We need the first gear of an electric linear actuator, the one on the motor's shaft. The shaft is 6 mm, with a flat 2.5 mm from its axis over the last 8 mm. Distances below run from the shaft's free end toward the motor.

The gear drives a 40-tooth wheel of module 0.8 and 20° pressure angle at 22 mm centres, with 0.12 mm of backlash in the pair. The wheel's teeth lie from 0.5 to 6.5 mm, and the wheel can float 0.4 mm toward the free end and 0.2 mm toward the motor. The motor's spigot begins at 11.5 mm. Another gear turns 1 mm beyond the free end and comes within 5.5 mm of the axis.

The motor gives 0.45 Nm at 3250 rpm, in both directions, at 25% duty. The gears are greased and see -40 to +85 °C. Plan for 20,000 a year.

The centre distance sets the tooth count: 2 x 22 / 0.8 - 40 = 15.

At 20,000 a year I sinter the pinion in steel. Its section is the same from end to end, so one pressing forms the teeth and the flatted bore together.

The load is small. At the 6 mm pitch radius, 0.45 Nm gives 75 N, and over the wheel's 6 mm face the tooth root sees about 75 / (6 x 0.8 x 0.29) = 54 MPa.

The pinion is 8 mm wide and starts level with the shaft's end. With its float, the wheel can lie anywhere from 0.1 to 6.7 mm, so it always has full contact. The pinion cannot reach 1 mm past the shaft's end, because its 6.8 mm tip radius would strike the gear there.

The bore is 6.06 mm, with its flat at 2.53 mm, which leaves 0.03 mm for adhesive. The flat carries the torque. Under the teeth, (10 - 6.06) / 2 = 2 mm of wall remains. Each tooth is 0.06 mm thin, half of the backlash.

CAD program (FreeCAD, mm):

```python
"""Motor pinion."""

from math import acos, cos, degrees, pi, radians, sin, tan

import FreeCAD as App
import Part
from FreeCAD import Vector


def polar(r, angle, z=0):
    return Vector(r * cos(radians(angle)), r * sin(radians(angle)), z)


SHAFT_D = 6
SHAFT_FLAT = 2.5
MOTOR_PINION = (0.8, 15)
PRESSURE_ANGLE, BACKLASH, BOND = 20, 0.12, 0.06
FACE = 8


def teeth(gear, z0, z1):
    """Involute spur teeth with round roots, the first on +X."""
    module, count = gear
    pitch, pressure = module * count / 2, radians(PRESSURE_ANGLE)
    base, foot, tip = pitch * cos(pressure), pitch - 1.05 * module, pitch + module
    step = 360 / count

    def flank(r, middle, side):
        roll = acos(min(base / r, 1))
        half = (pi * module - BACKLASH) / 4 / pitch + tan(pressure) - pressure - tan(roll) + roll
        return polar(r, middle + side * degrees(half), z0)

    edges = []
    for middle in (k * step for k in range(count)):
        rising = [flank(r, middle, -1) for r in (foot, base, pitch, tip)]
        falling = [flank(r, middle, 1) for r in (tip, pitch, base, foot)]
        root = polar(pitch - 1.25 * module, middle + step / 2, z0)
        edges += [
            Part.LineSegment(rising[0], rising[1]).toShape(),
            Part.Arc(*rising[1:]).toShape(),
            Part.LineSegment(rising[3], falling[0]).toShape(),
            Part.Arc(*falling[:3]).toShape(),
            Part.LineSegment(falling[2], falling[3]).toShape(),
            Part.Arc(falling[3], root, flank(foot, middle + step, -1)).toShape(),
        ]
    return Part.Face(Part.Wire(edges)).extrude(Vector(0, 0, z1 - z0))


def flatted(d, flat, z0, z1):
    shaft = Part.makeCylinder(d / 2, z1 - z0, Vector(0, 0, z0))
    return shaft.cut(Part.makeBox(d, d, z1 - z0, Vector(-d / 2, flat, z0)))


part = teeth(MOTOR_PINION, 0, FACE)
part = part.cut(flatted(SHAFT_D + BOND, SHAFT_FLAT + BOND / 2, 0, FACE))

result = part
Part.show(result)
```
